- Carries an induction rotor and drives a worm fixed on its front end: 1.36 N m, 2.7 N m peak, 2,800 rpm, both ways.
- Datum: rear face of the motor, z forward.
- Rear bearing: bore 12 mm, z = 8 to 18, free to float.
- Rotor stack: bore 18 mm, z = 55 to 130, pushed on from the rear.
- Front bearing: bore 20 mm, z = 160 to 174. It takes the worm's thrust, 1,330 N at peak, either way. Then come a 0.5 mm shim and a 1.2 mm retaining ring.
- Seal lip for a 17 mm track, z = 178 to 183.
- Worm: 12 mm bore, 17 mm deep, end face at z = 186; 4 mm cross pin at z = 194. Its far end has a bearing of its own, but at peak the mesh still bends the shaft by about 8 N m at the pin.
- Gear oil ahead of the seal. 4,000 a year.

Thrust in both directions shapes the middle of this shaft. A 26 mm collar between rotor and front bearing stops both: the rotor from behind, and the bearing's inner ring from in front. A 19 mm groove takes the retaining ring that holds the bearing the other way.

Ahead of it the shaft drops to 17 mm for the seal, so bearing and ring pass over the track without touching. It then drops to 12 mm for the worm, whose end face rests on the step. At peak the worm seat carries 16 × 2.7 / (π × 0.012³) = 8 MPa of torsion and 32 × 8 / (π × 0.012³) = 47 MPa of bending. The 4 mm pin hole cuts the section, so bending there is 8 / (π × 0.012³ / 32 − 0.004 × 0.012² / 6) = 109 MPa, and the hole's edge about doubles that, to 220 MPa. It reverses with every turn, so what counts is not the yield of C45 but its fatigue limit, about 250 MPa with a drilled surface. The shaft holds at peak with little to spare; at rated torque, which halves the stress, it has more than twice the strength it needs.

I turn it from both ends and grind the journals between centres. The seal track is induction-hardened to at least 45 HRC and plunge-ground, as turning marks would pump oil past the lip in one direction of rotation. The rotor seat is knurled to 18.08 mm to bite into the stack, with a tapered lead from the 16 mm neck. The pin hole is drilled through at z = 194.

The model, in build123d:

```python
"""Motor shaft."""

from math import dist, radians, tan
from build123d import *

OUTPUT_Z = 230
CENTRES = 40
K6 = 0.01                       # on the diameter of a bearing journal
PRESS = 0.08
RELIEF_W, RELIEF_DEPTH = 2, 0.2  # undercut at a ground shoulder
MAIN_BORE = 20
FRONT_W = 14
REAR_BORE = 12
REAR_W = 10
SEAL_BORE = 17
SHAFT_RING_T, SHAFT_GROOVE_D, SHAFT_GROOVE_W = 1.2, 19, 1.3     # retaining ring DIN 471 20
SHAFT_RING_LAND = 1.5
SHIM_T = 0.5
MODULE = 1.5
TEETH = 40
WHEEL_PITCH_D = MODULE * TEETH
WORM_PITCH_D = 2 * CENTRES - WHEEL_PITCH_D
WORM_D = WORM_PITCH_D + 2 * MODULE
WORM_FOOT = -44
PIN_Z = -36
PIN_D = 4
WORM_BORE = 12
WORM_SEAT_L = 15
SHEET, SHEETS, STACK_Z = 0.5, 150, 55
STACK_L = SHEET * SHEETS
ROTOR_BORE = 18
FRONT_BEARING_Z, REAR_BEARING_Z = 160, 8
SHAFT_COLLAR_D, SHAFT_NECK_D = 26, 16
WORM_Z = OUTPUT_Z + WORM_FOOT
SHAFT_Z, SHAFT_TOP = REAR_BEARING_Z - 1, WORM_Z + WORM_SEAT_L
ON_BASE = (Align.CENTER, Align.CENTER, Align.MIN)


def chamfered(points):
    """A contour in which each point that has a third number is broken by that much."""
    out = []
    for k, (a, b, *size) in enumerate(points):
        for other in (points[k - 1], points[(k + 1) % len(points)]) if size else [None]:
            share = size[0] / dist((a, b), other[:2]) if other else 0
            out.append((a + (other[0] - a) * share, b + (other[1] - b) * share) if other else (a, b))
    return out


def outline(points, plane=Plane.XY):
    """A closed sketch in which each point that has a third number is rounded with that radius."""
    with BuildSketch(plane) as sketch:
        corners = [p[:2] for p in points]
        anticlockwise = sum(a[0] * b[1] - b[0] * a[1] for a, b in zip(corners, corners[1:] + corners[:1])) > 0
        Polygon(*(corners if anticlockwise else corners[::-1]), align=None)
        for a, b, *radius in points:
            if radius:
                fillet(sketch.vertices().sort_by_distance((a, b, 0))[0], radius[0])
    return sketch.sketch


def section(points):
    """The half section (radius, z) of a turned shape, with its chamfers."""
    return outline(chamfered(points), Plane.XZ)


def band(d0, d1, z0, z1):
    """The half section of a plain ring or groove."""
    return section([(d0 / 2, z0), (d1 / 2, z0), (d1 / 2, z1), (d0 / 2, z1)])


CENTRE_D = 4
CENTRE_DEPTH = CENTRE_D / 2 / tan(radians(30))
JOURNAL_R, TRACK_R = (MAIN_BORE + K6) / 2, SEAL_BORE / 2
ROTOR_SEAT_R, REAR_JOURNAL_R, WORM_SEAT_R = (ROTOR_BORE + PRESS) / 2, (REAR_BORE + K6) / 2, (WORM_BORE + 2 * K6) / 2
SHAFT_GROOVE_TOP = FRONT_BEARING_Z + FRONT_W + SHIM_T + SHAFT_RING_T
TRACK_Z = SHAFT_GROOVE_TOP + SHAFT_RING_LAND
SHAFT_REAR = [(0, SHAFT_Z), (REAR_JOURNAL_R, SHAFT_Z, 0.8), (REAR_JOURNAL_R, REAR_BEARING_Z + REAR_W), (SHAFT_NECK_D / 2, REAR_BEARING_Z + REAR_W, 0.3), (SHAFT_NECK_D / 2, STACK_Z - 5),
              (ROTOR_SEAT_R, STACK_Z - 1), (ROTOR_SEAT_R, STACK_Z + STACK_L), (SHAFT_COLLAR_D / 2, STACK_Z + STACK_L), (SHAFT_COLLAR_D / 2, STACK_Z + STACK_L + 2)]
SHAFT_FRONT = [(0, SHAFT_TOP), (WORM_SEAT_R, SHAFT_TOP, 0.8), (WORM_SEAT_R, WORM_Z), (TRACK_R - 0.5, WORM_Z), (TRACK_R, WORM_Z - 1.5), (TRACK_R, TRACK_Z),
               (JOURNAL_R, TRACK_Z, 0.3), (JOURNAL_R, FRONT_BEARING_Z), (SHAFT_COLLAR_D / 2, FRONT_BEARING_Z), (SHAFT_COLLAR_D / 2, STACK_Z + STACK_L + 2)]
SHAFT_RELIEFS = [(2 * REAR_JOURNAL_R, REAR_BEARING_Z + REAR_W - RELIEF_W), (2 * JOURNAL_R, FRONT_BEARING_Z), (2 * WORM_SEAT_R, WORM_Z)]

# Its heights are measured from the rear face of the motor. The knurl on the rotor's seat is drawn plain
with BuildPart() as shaft:
    revolve(section([*SHAFT_REAR[:-1], *SHAFT_FRONT[-2::-1]]), Axis.Z)
    for d, z in SHAFT_RELIEFS:
        revolve(band(d - 2 * RELIEF_DEPTH, d + 1, z, z + RELIEF_W), Axis.Z, mode=Mode.SUBTRACT)
    revolve(band(SHAFT_GROOVE_D, MAIN_BORE + 1, SHAFT_GROOVE_TOP - SHAFT_GROOVE_W, SHAFT_GROOVE_TOP), Axis.Z, mode=Mode.SUBTRACT)
    with Locations((0, 0, SHAFT_Z), Location((0, 0, SHAFT_TOP), (180, 0, 0))):
        Cone(CENTRE_D / 2, 0, CENTRE_DEPTH, align=ON_BASE, mode=Mode.SUBTRACT)
    with Locations((0, 0, OUTPUT_Z + PIN_Z)):
        Cylinder(PIN_D / 2, WORM_D, rotation=(0, 90, 0), mode=Mode.SUBTRACT)

result = shaft.part
```
